This open bin hangs under a chain hoist and stores up to 3.5 m of 4 x 12 chain (1.2 kg) that drops in 109 mm from its back. It joins a plastic collar 146 mm wide and 139 long, whose wall is thinned to 2 mm for 18 mm above the seam; the seam steps up 5.5 mm at 78 mm from the back. Nine M5 screws enter through the collar: on each flank at 19, 71 and 122 mm from the back, 9, 9 and 14.5 mm above the rear seam, and three across the back, 50 mm apart and 9.5 up. The raised hook turns about a line 171 mm from the back and sweeps 44 mm round it, 133 mm below the seam. Rain gets in, it is taken off for service, and 2,000 are needed a year.

Laid close, 3.5 m of chain fills about half a litre; tumbling in, it needs several times that. The bin holds roughly 2.3 litres. Its front wall leans back as it goes down, which keeps about 10 mm from the turning hook. The floor falls toward the back, so the chain slides away from the hook, and two 5 mm holes drain the lowest place.

Polypropylene is tough under falling chain and doesn't mind water. Moulding gives the 4 mm walls, the stepped seam and the shallow flutes in one piece. The flanks narrow by 0.6 degrees for release, and slides form their beads and the screw holes.

A lip 18 mm high fits inside the collar with 0.1 mm of play. Threads in plastic would wear with repeated service, so nine 7 mm holes take steel rivet nuts, with their heads sunk in 8.5 mm recesses.

CAD program (FreeCAD, mm):

```python
"""Container. x and y count from the line about which the hook turns: the back is at x = -171.4, the bin's middle at y = 27.
z points up, and its zero lies 126.5 above the rear seam."""

import math
import FreeCAD as App
import Part
from FreeCAD import Vector

SIDES = (-1, 1)
UP = Vector(0, 0, 1)
LEFT = Vector(-1, 0, 0)
DRAFT = 1
BIN_Y, BIN_W, BIN_EDGE, BIN_DRAFT = 27, 146, 10, 0.6
BIN_WALL = 4
BIN_LAP = 2
BIN_LIP_H = 18
BIN_PLAY = 0.1
BIN_SEAM, BIN_STEP = -126.5, (-93, -121)
BIN_SIDE = [(-171.4, -90, 12), (-31.7, -90, 12), (-32.4, -150, 100), (-53, -257.5, 45), (-169.2, -295.5, 25)]  # x, z, radius
HOOD_SIDE = [(-171.3, -150, 12), (-31.7, -150, 12), (-32.9, -38, 12), (-170.6, -92, 16)]
BIN_FLUTES, BIN_FLUTE_W, BIN_FLUTE_DEPTH = [BIN_Y + k * 50 for k in (-1, 0, 1)], 11, 0.7
BIN_SUMP, BIN_DRAIN_D = (-144, -286), 5  # its lowest place, with two drain holes
BIN_PANEL = [(-146, BIN_SEAM + 10, 0), (-57, BIN_SEAM + 10, 0), (-57, -150, 80), (-73.5, -236.5, 24), (-145, -262, 9)]
BIN_BEAD = (2, 1.2)
BIN_SCREWS, BIN_END_SCREW_Z, BIN_SPOT = [(-152, -117.5), (-100, -117.5), (-49, -112)], -117, 0.1
RIVET_NUT_HEAD = 0.6


def lean(depth, angle=DRAFT):
    return abs(depth) * math.tan(math.radians(angle))


def outline(corners, y, inset=0):
    """A convex face across y, with corners of (x, z, corner radius), drawn in by inset."""
    points = [Vector(x, y, z) for x, z, _ in corners]
    bends = []
    for i, (x, z, radius) in enumerate(corners):
        back = (points[i - 1] - points[i]).normalize()
        on = (points[(i + 1) % len(points)] - points[i]).normalize()
        inward = (back + on).normalize()
        half = back.getAngle(on) / 2
        corner = points[i] + inward * (inset / math.sin(half))
        r = max(radius - inset, 0)
        reach = r / math.tan(half)
        bends.append((corner + back * reach, corner + inward * (r / math.sin(half) - r), corner + on * reach))
    edges = []
    for i, (start, middle, end) in enumerate(bends):
        edges.append(Part.makeLine(bends[i - 1][2], start))
        if not start.isEqual(end, 1e-6):
            edges.append(Part.Arc(start, middle, end).toShape())
    return Part.Face(Part.Wire(edges))


def prism(points, way):
    """A polygon of 3D points, extruded along way."""
    return Part.Face(Part.makePolygon(points + points[:1])).extrude(way)


def bin_body(side, width, way, inset=0, edge=BIN_EDGE):
    """A side outline, drawn out across the container; it narrows from the seam, upward (way 1) or downward."""
    half = lambda z: width / 2 - inset - way * (z - BIN_SEAM) * lean(1, BIN_DRAFT)
    part = outline(side, BIN_Y - width, inset).extrude(Vector(0, 2 * width, 0))
    section = [Vector(0, BIN_Y + s * half(z), z) for s, z in ((-1, -320), (1, -320), (1, 0), (-1, 0))]
    part = part.common(prism(section, LEFT * 200))
    if edge:
        flanks = sorted(part.Faces, key=lambda f: f.CenterOfMass.y)
        part = part.makeFillet(edge - inset, flanks[0].Edges + flanks[-1].Edges)
    return part


def above_seam(rise=0):
    x, z = BIN_STEP
    corners = [(-220, BIN_SEAM), (x - 3, BIN_SEAM), (x + 3, z), (20, z), (20, 0), (-220, 0)]
    return prism([Vector(u, BIN_Y - BIN_W, v + rise) for u, v in corners], Vector(0, 2 * BIN_W, 0))


def flutes(core):
    """Three shallow flutes round the container's back and floor; they widen from the seam."""
    half = lambda z: BIN_FLUTE_W / 2 + lean(z - BIN_SEAM, BIN_DRAFT)
    bands = []
    for y in BIN_FLUTES:
        section = [Vector(-60, y + s * half(z), z) for s in SIDES for z in (-320, BIN_SEAM, 0)[::s]]
        bands.append(prism(section, LEFT * 140))
    return bands[0].multiFuse(bands[1:]).cut(core)


def hood_flank(z):
    """Half the collar's width."""
    return BIN_W / 2 - lean(z - BIN_SEAM, BIN_DRAFT)


def hood_back(z):
    (low_x, low_z, _), (high_x, high_z, _) = HOOD_SIDE[0], HOOD_SIDE[-1]
    return low_x + (high_x - low_x) * (z - low_z) / (high_z - low_z)


def bin_fasteners():
    """For each screw: the seat of its head, the way out, and how far under the seat the head of its rivet nut bears."""
    grip = BIN_LAP - BIN_SPOT + RIVET_NUT_HEAD
    flanks = [(Vector(x, BIN_Y + s * (hood_flank(z) - BIN_SPOT), z), Vector(0, s, 0), grip) for s in SIDES for x, z in BIN_SCREWS]
    back = hood_back(BIN_END_SCREW_Z) + BIN_FLUTE_DEPTH + BIN_SPOT
    return flanks + [(Vector(back, y, BIN_END_SCREW_Z), LEFT, grip - BIN_FLUTE_DEPTH) for y in BIN_FLUTES]


def body(inset=0):
    return bin_body(BIN_SIDE, BIN_W, -1, inset)


bead = bin_body(BIN_PANEL, BIN_W + 2 * BIN_BEAD[1], -1, edge=0)
bead = bead.cut(bin_body(BIN_PANEL, BIN_W + 20, -1, BIN_BEAD[0], 0))

lip = bin_body(HOOD_SIDE, BIN_W, 1, BIN_LAP + BIN_PLAY)
lip = lip.common(above_seam(-1)).cut(above_seam(BIN_LIP_H))

part = body().cut(flutes(body(BIN_FLUTE_DEPTH)))
part = part.fuse(bead).removeSplitter()
part = part.cut(above_seam())
part = part.fuse(lip).removeSplitter()
part = part.cut(body(BIN_WALL))

holes = []
for s in SIDES:
    place = Vector(BIN_SUMP[0], BIN_Y + s * 25, BIN_SUMP[1] - 2)
    depth = 2 * BIN_WALL
    holes.append(Part.makeCone(BIN_DRAIN_D / 2, BIN_DRAIN_D / 2 - lean(depth), depth, place, UP))
for seat, way, grip in bin_fasteners():
    holes.append(Part.makeCylinder(7 / 2, 2 * BIN_WALL, seat, way * -1))
    holes.append(Part.makeCylinder(8.5 / 2, grip, seat, way * -1))
for hole in holes:
    part = part.cut(hole)

result = part.removeSplitter()
Part.show(result)
```
